Design the end wall of a robot's body, which also holds a row of 13 clear ribs. Heights are from the floor's top, depths inward from the wall's outer face.

The ribs are 2.5 mm thick at a 15 mm pitch about the centre. Their roots span heights 12.2 to 99.8 and reach 12 mm deep. Two 3 mm rods run through all of them, at heights 22 and 90, 7.5 mm deep. A light bar lies against the roots, with screws at ±100, height 56.

The floor, 1 mm thick, ends 2 mm deep; it has screws at ±84, 7 mm deep. The side walls' inner faces are at ±106.5, with screws at height 44, 8 mm deep. Parts outside and inside are screwed through the wall at ±22.5 (heights 108 and 125), ±67.5 (125) and ±67.5 (6). A sloping cover lies over the wall, its underside there at 135.5 in the middle, 143.5 from 48 to 80 mm out and 119.5 at 114. Its springy teeth pinch each rib near the tip, 98 mm out on the longest ribs, at the nose, and 62 mm out at the tail, where the same wall holds ribs that reach up to 92 mm out.

A hand may press a rib's tip, up to 121 mm out, with 10 N. Ten a year.

A thin wall alone can't hold ribs upright, so the grip is put where the rods are. The wall is 2 mm thick. Two bars 10 mm high stand on it at heights 22 and 90, 12 mm deep in all, and 2.8 mm slots through wall and bars take the ribs with 0.3 mm of play. A 10 N press up or down at a tip becomes 10 × 128.5 / 68 = 19 N at each rod, which the bars take close beside the rib. Sideways, the slots are only 12 mm deep and alone would take 10 × 121 / 12 = 101 N at their inner ends, so the cover's teeth must hold the rib, with 10 × 121 / 98 = 12 N at the nose and 10 × 92 / 62 = 15 N at the tail. Press one of the longest ribs of each end sideways at its tip with 10 N, with the cover on, before more combs are printed.

PETG suits a filament printer, and ten a year need no tool. The comb prints lying on its outer face, so that face is flat and every bar and boss grows upward. The 3.4 mm rod holes then lie level, and a pointed roof lets them print without support.

Blocks at the floor and side walls, and bosses for the light bar, have 2.3 mm pilots for tapping screws. The wall reaches 114 mm each way and 1 mm below the floor's top, so it covers the ends of the side walls and the floor's edge.

The model, in CadQuery:

```python
"""Rib comb. End wall of the body, lying on its outer face: x is across, y is up from the floor, +z is inside."""

import cadquery as cq

PIVOT_Z = 178
BLOCK_H = 36
RAIL_TOP = 308
FLOOR_Z = PIVOT_Z - BLOCK_H / 2
FLOOR_T = 1
FLOOR_X = 172
DECK_SECTION = [(0, -8), (34, -8), (48, 0), (80, 0), (116, -26)]
PANEL_Y = 106.5
PANEL_SCREWS = ((12, 185), (166, 204), (60, 270))
COMB_T, COMB_Y, COMB_BAR = 2, 114, 10
COMB_FACE = FLOOR_X + COMB_T
COMB_SLOT = (12, 100)  # heights over the floor
RIB_RODS_Z, RIB_ROD_X, RIB_ROD_D = (22, 90), -7.5, 3
LED_Z = 56
LED_SCREW_Y = 100
COMB_FOOT = (167, 84)
COMB_SCREW_Y, COMB_SCREW_Z = 22.5, 268
COVER_LUGS_Y, COVER_LUG_Z, UNDERTRAY_LUG_Y, UNDERTRAY_LUG_Z = (22.5, 67.5), 285, 67.5, 166
RIB_T = 2.5
RIB_PITCH = 15
RIB_PLAY = 0.3
RIB_PLACES = {"centre": (-1, 0, 1), "inner": (-2, 2), "main": (-5, -4, -3, 3, 4, 5), "outer": (-6, 6)}
M3_CLEAR = 3.4
PILOT = 2.3
SIDES = (-1, 1)


def both_ways(half):
    """A half outline on the +x side, and its mirror image."""
    return half + [(-x, y) for x, y in half[::-1]]


def height(section, y):
    (y0, z0), (y1, z1) = next((a, b) for a, b in zip(section, section[1:]) if abs(y) <= b[0])
    return z0 + (z1 - z0) * (abs(y) - y0) / (y1 - y0)


RIB_YS = sorted(k * RIB_PITCH for places in RIB_PLACES.values() for k in places)

rise, bar = RAIL_TOP - FLOOR_Z - 6.5, COMB_T + COMB_BAR
span = RIB_YS[-1] + 6

wall = [(y, rise + z) for y, z in DECK_SECTION[1:-1]]
wall += [(COMB_Y, rise + height(DECK_SECTION, COMB_Y)), (COMB_Y, -FLOOR_T)]
comb = cq.Workplane("XY").polyline(both_ways(wall)).close().extrude(COMB_T)

for y in RIB_RODS_Z:  # the two bars, with their rod holes
    rod = cq.Workplane("YZ", origin=(-span, y, -RIB_ROD_X))
    comb = (
        comb.union(cq.Workplane("XY").center(0, y).rect(2 * span, 10).extrude(bar))
        .cut(rod.circle((RIB_ROD_D + 0.4) / 2).extrude(2 * span))
        .cut(rod.polyline([(-1.1, 1.1), (1.1, 1.1), (0, 2.5)]).close().extrude(2 * span))  # teardrop roof
    )

comb = comb.cut(
    cq.Workplane("XY")
    .pushPoints([(x, sum(COMB_SLOT) / 2) for x in RIB_YS])
    .rect(RIB_T + RIB_PLAY, COMB_SLOT[1] - COMB_SLOT[0])
    .extrude(bar)
)

side_x, side_z = PANEL_SCREWS[1]
side_y = side_z - FLOOR_Z
screws = [(y, COVER_LUG_Z) for y in COVER_LUGS_Y] + [(COMB_SCREW_Y, COMB_SCREW_Z), (UNDERTRAY_LUG_Y, UNDERTRAY_LUG_Z)]
for s in SIDES:
    comb = (
        comb.union(cq.Workplane("XY").center(s * LED_SCREW_Y, LED_Z).circle(7 / 2).extrude(bar))
        .union(cq.Workplane("XY").center(s * COMB_FOOT[1], 5).rect(8, 10).extrude(bar))
        .union(cq.Workplane("XY").center(s * (PANEL_Y - 4.5), side_y - 1).rect(9, 10).extrude(bar))
        .cut(cq.Workplane("XY", origin=(s * LED_SCREW_Y, LED_Z, bar)).circle(PILOT / 2).extrude(-9))
        .cut(cq.Workplane("XZ", origin=(s * COMB_FOOT[1], 0, COMB_FACE - COMB_FOOT[0])).circle(PILOT / 2).extrude(-10))
        .cut(cq.Workplane("YZ", origin=(s * PANEL_Y, side_y, COMB_FACE - side_x)).circle(PILOT / 2).extrude(-s * 9))
        .cut(
            cq.Workplane("XY")
            .pushPoints([(s * y, z - FLOOR_Z) for y, z in screws])
            .circle(M3_CLEAR / 2)
            .extrude(COMB_T)
        )
    )

result = comb
```
